The job is a suction tip for a toy dart: it sticks to smooth surfaces and softens the hit.

It sits on the front of a polypropylene shaft, 4 mm in diameter and 51.5 mm long, of which the last 8 mm are yours to grip. Shaft and tip together must be at least 57 mm long. Three loaded darts stand side by side in the launcher with their axes 12.1 mm apart, and their tips must not press on each other. The tip must not come off under a pull of 60 N, because a loose one could be swallowed.

Expect it to be licked, squeezed and fired indoors at about 5 m/s. Quantity: 300,000 a year.

A thermoplastic elastomer moulded straight over the shaft needs no glue and leaves no separate piece to pull off. The sleeve covers 8 mm of the shaft. That is about π · 4 · 8 = 100 mm² of bond, so 60 N asks 0.6 MPa of it; the pull still has to be tested.

The cup is 12 mm across, the most that 12.1 mm spacing allows. It reaches 6 mm beyond the shaft, which brings the dart to 57.5 mm. Between the shaft's end and the bottom of the hollow lie 3 mm of elastomer, so the hard end stays covered on impact.

The hollow is 3 mm deep and the lip thins to 0.7 mm at its edge, so that it can flatten and seal. The sleeve is 6.2 mm across and runs out into the cup in a smooth curve.

CAD program (build123d, mm):

```python
"""Dart cup."""

import math
from build123d import *

DART_D = 4
CUP_D = 12
CUP_L = 14
CUP_SLEEVE_D = 6.2
CUP_GRIP = 8
UPRIGHT = Plane.XZ.location  # stands a piece up that is drawn with y up and z forward


def outline(points, z=0.0):
    """A closed wire through corners (x, y) or (x, y, radius)."""
    spots, corners = [Vector(p[0], p[1], z) for p in points], []
    for k, (p, b) in enumerate(zip(points, spots)):
        u, v = (b - spots[k - 1]).normalized(), (spots[(k + 1) % len(spots)] - b).normalized()
        r, half = sum(p[2:]), math.radians(u.get_angle(v)) / 2
        corners.append([b - u * r * math.tan(half), b + (v - u).normalized() * (r / math.cos(half) - r), b + v * r * math.tan(half)] if r else [b])
    edges = []
    for corner, following in zip(corners, corners[1:] + corners[:1]):
        edges += [Edge.make_three_point_arc(*corner)] if len(corner) == 3 else []
        edges.append(Edge.make_line(corner[-1], following[0]))
    return Wire(edges)


def turned(points):
    """A body of revolution about z through corners (radius, z) or (radius, z, fillet)."""
    return Solid.revolve(Face(UPRIGHT * outline(points)), 360, Axis.Z)


r, sleeve = CUP_D / 2, CUP_SLEEVE_D / 2
with BuildPart() as cup:
    add(turned([(DART_D / 2, 0), (sleeve - 0.2, 0), (sleeve, CUP_GRIP + 1.5, 1), (r - 1, CUP_L - 2.4, 4), (r, CUP_L - 0.6), (r, CUP_L), (r - 0.7, CUP_L), (r - 2, CUP_L - 1.8, 3), (0, CUP_L - 3), (0, CUP_GRIP), (DART_D / 2 - 0.4, CUP_GRIP), (DART_D / 2, CUP_GRIP - 0.4)]))

result = cup.part
```
